Design the upper of two hedge trimmer blades that slide on each other in opposite directions, 15 mm each. The datum is the crank axis, with the blade at mid-stroke. A 28 mm eccentric with 7.5 mm throw drives it directly; a 44 mm disc, 0.4 mm thick, turns between the two blades there. Fixed spacers, 8.2 mm across, guide the blade on its centre line at 36 and 62 mm, then at 135 mm and every 80 mm to 535. They are 3.8 mm long, and both blades must run freely within that. The blade leaves the gearbox 71 mm out through a slot 23.8 mm wide. Both edges must cut 14 mm stems over at least 400 mm. A jam at mid-stroke puts 667 N on the blade. It works in wet, sappy hedges; 100,000 a year.

The blades pass each other by 30 mm, so a 30.6 mm tooth pitch brings the teeth almost exactly over each other at each end and opens the gaps. Each gap is 15.6 mm wide at its root and 16.5 mm deep, which takes a 14 mm stem whole. Sixteen teeth a side give 15 gaps, or 459 mm. The two rows are staggered by half a pitch.

The blade is O1 tool steel, 1.8 mm thick, blanked, hardened and ground. Two of them leave 0.2 mm free in the 3.8 mm stack. The tooth flanks are bevelled at 45 degrees to put the edge on the sliding face.

A racetrack yoke lets the eccentric move sideways and passes on only the lengthwise stroke. A 0.25 mm recess round it clears the disc. The guide slots have 0.4 mm of play across and 1.4 mm spare at each end, half of that play included. Beside the root slot the blade sees about 30 MPa at a jam. The yoke's rear rim sees far more when the blade jams on its way in. It is 5.4 mm wide and 1.55 mm thick in the recess, and the eccentric pushes on it 7.5 mm off its middle. Taken as a simple beam over the 51 mm between the yoke's sides, it bears 667 × 33 × 18 / 51 = 7,770 N·mm, or about 1,030 MPa. The yoke's stiff corners lower that, and O1 at 50 HRC or more yields at about 1,500 MPa, so the rim holds.

CAD program (CadQuery, mm):

```python
"""Upper blade."""

from math import hypot, radians, tan
import cadquery as cq

BLADE_T = 1.8
BEVEL = 45
TEETH, TOOTH_PITCH, FIRST_TOOTH = 16, 30.6, -87.5  # from the middle of the yoke
TOOTH_ROOT_W, TOOTH_TIP_W, GULLET_Y, TIP_Y, GULLET_R = 15, 8, 11, 27.5, 3
SHANK_W, BLADE_END, YOKE_RIM = 23, 12, 5.5
SLOT_PLAY, SLOT_SPARE = 0.4, 1.2  # across a guide slot, and beyond each end of the stroke
GUIDE_X = [-67 - 80 * k for k in range(6)]
ROOT_X = [6, 32]
SPACER_D = 8.2
THROW, ECCENTRIC_D, YOKE_PLAY = 7.5, 28, 0.2
YOKE_RELIEF = 0.25
AXLE_X = 68
DISC_D = 44
RELIEF_REACH = DISC_D / 2 + THROW + 1


def gullet(grow=0):
    """The gap between two teeth, as it lies `grow` outside the cutting edge."""
    root, flare = (TOOTH_PITCH - TOOTH_ROOT_W) / 2, (TOOTH_ROOT_W - TOOTH_TIP_W) / 2 / (TIP_Y - GULLET_Y)
    depth = TIP_Y - GULLET_Y + 4
    side = root + grow * hypot(1, flare)
    low, high = side - flare * grow, side + flare * depth
    bottom, top = GULLET_Y - grow, GULLET_Y + depth
    return (
        cq.Sketch()
        .polygon([(-low, bottom), (low, bottom), (high, top), (-high, top), (-low, bottom)])
        .vertices("<Y")
        .fillet(GULLET_R + grow)
        .reset()
    )


def tooth_rows(short):
    """Side and tooth places of both rows; the staggered row of the lower blade is one tooth short."""
    return [(-1, [FIRST_TOOTH - TOOTH_PITCH * k for k in range(TEETH)]),
            (1, [FIRST_TOOTH - TOOTH_PITCH * (k + 0.5) for k in range(TEETH - short)])]


def gullet_places(short):
    return [cq.Location((x, 0, 0), (0, 0, 1), 90 - 90 * side) for side, row in tooth_rows(short)
            for x in [row[0] + TOOTH_PITCH / 2, *(x - TOOTH_PITCH / 2 for x in row)]]


short = 0

end = min(row[-1] for _, row in tooth_rows(short)) - BLADE_END
travel = 2 * (THROW + SLOT_SPARE)

# yoke and shank
yoke_d = ECCENTRIC_D + 2 * YOKE_RIM
shank = cq.Workplane("XY").moveTo(end / 2, 0).rect(-end, SHANK_W).extrude(BLADE_T)
part = (
    cq.Workplane("XY")
    .slot2D(travel + yoke_d, yoke_d, 90)
    .extrude(BLADE_T)
    .union(shank)
    .edges("|Z")
    .filter(lambda e: abs(abs(e.Center().y) - SHANK_W / 2) < 0.01 and e.Center().x > end + 1)
    .fillet(YOKE_RIM)
)

# tooth rows
for side, row in tooth_rows(short):
    part = part.union(
        cq.Workplane("XY")
        .moveTo((row[0] + row[-1]) / 2, side * TIP_Y / 2)
        .rect(row[0] - row[-1] + 2 * BLADE_END, TIP_Y)
        .extrude(BLADE_T)
    )

# slots for the eccentric, the guides and the root spacers
eccentric_d = ECCENTRIC_D + YOKE_PLAY
slot_w = SPACER_D + SLOT_PLAY
part = (
    part
    .cut(cq.Workplane("XY").slot2D(travel + eccentric_d, eccentric_d, 90).extrude(BLADE_T))
    .cut(
        cq.Workplane("XY")
        .pushPoints([(x - AXLE_X, 0) for x in GUIDE_X])
        .slot2D(travel + slot_w, slot_w)
        .extrude(BLADE_T)
    )
    .cut(
        cq.Workplane("XY")
        .pushPoints([(sum(ROOT_X) / 2 - AXLE_X, 0)])
        .slot2D(travel + ROOT_X[1] - ROOT_X[0] + slot_w, slot_w)
        .extrude(BLADE_T)
    )
)

# bevelled gaps between the teeth
sections = [
    gullet(z / tan(radians(BEVEL))).moved(cq.Location((0, 0, z)))
    for z in (-0.5, BLADE_T + 0.5)
]
bevelled_gap = cq.Workplane("XY").placeSketch(*sections).loft().val()
part = part.cut(
    cq.Workplane("XY")
    .pushPoints(gullet_places(short))
    .eachpoint(lambda loc: bevelled_gap.moved(loc))
)

# room for the disc that turns between the blades
result = part.cut(
    cq.Workplane("XY").box(2 * RELIEF_REACH, 2 * RELIEF_REACH, YOKE_RELIEF, centered=(True, True, False))
)
```
